In each joint of a robot arm a solenoid drops a 3.5 mm pin between the spokes of a wheel on the motor shaft, and this part holds the solenoid over the spokes. From the pin's axis and an aluminium mounting plate, the spokes sweep in from one side between 1.3 and 2.8 mm high and end 1.6 mm beyond the axis; the shaft's other spinning parts, up to 8.7 mm high, end 5 mm short of it; the plate has M3 threads 6 mm beyond it and 9 mm to each side, and ends 15 mm beyond it, while a circuit board lies 10 mm above. The solenoid has an M6 × 0.75 nose 3.5 mm long, a spoke pushes the pin sideways with up to 110 N and may strike it with an estimated 2.4 kN, and 1,200 are needed a year.

The bracket is a small bridge with its foot on one side only, because the spokes come in from the other. It is milled from 6061 and tumbled.

A slot 3.5 mm high clears the spokes by 0.7 mm above, and the foot starts 2.2 mm beyond the pin, 0.6 mm from their tips. The bridge over the slot is 4 mm thick, enough for the solenoid's 3.5 mm thread. It reaches 4.5 mm from the pin toward the shaft, 0.5 mm clear of the parts that spin there. At 7.5 mm overall, it stays 2.5 mm below the board.

Two countersunk M3 screws hold it. Their cones centre the bracket, friction holds it there under the 110 N push, and the heads sit flush.

The 2.4 kN blow acts 6 mm from the screw line. Each screw then carries about 1.4 kN in shear, or 290 MPa on 5 mm², so that case has to be tested. Friction takes only about 0.4 kN of each screw's 1.4 kN, with a screw tightened to 2.2 kN and a coefficient of 0.2. The cone passes the other 1 kN to the shank, which stands free for 5.8 mm in its hole. Held at both ends, it sees 1 kN × 5.8 mm / 2 = 2.9 N m, and an M3 screw of class 8.8 yields at about 0.9 N m. So such a blow can bend the screws and shift the bracket by up to 0.2 mm, until the shanks meet their holes.

The model, in CadQuery:

```python
"""Brake bracket. Bridges the star wheel's spokes and carries the solenoid"""

import cadquery as cq

CLUTCH_WASHER_T = 0.8
LINING_T = 0.5
STAR_T = 1.5
STAR_LIFT = CLUTCH_WASHER_T + LINING_T
BRACKET_H, BRACKET_SCREW = 7.5, (6, 9)  # brake bracket; its screws from the pin
CLEAR = {3: 3.4, 4: 4.5, 5: 5.5, 6: 6.6, 8: 9}


def block(x0, x1, y0, y1, z0, z1):
    return cq.Workplane("XY").box(x1 - x0, y1 - y0, z1 - z0, centered=False).translate((x0, y0, z0))


def bracket_screws():
    return [(BRACKET_SCREW[0], side * BRACKET_SCREW[1]) for side in (-1, 1)]


bracket = (
    cq.Workplane("XY")
    .center(3, 0)
    .rect(15, 27)
    .extrude(BRACKET_H)
    .edges("|Z")
    .fillet(4)
    .cut(block(-5, 2.2, -14, 14, 0, STAR_LIFT + STAR_T + 0.7))
)
bracket = (
    bracket.faces(">Z")
    .workplane(origin=(0, 0, BRACKET_H))
    .pushPoints(bracket_screws())
    .cskHole(CLEAR[3], 6.72, 90)
)
bracket = bracket.faces(">Z").workplane(origin=(0, 0, BRACKET_H)).hole(6, 4)

result = bracket
```
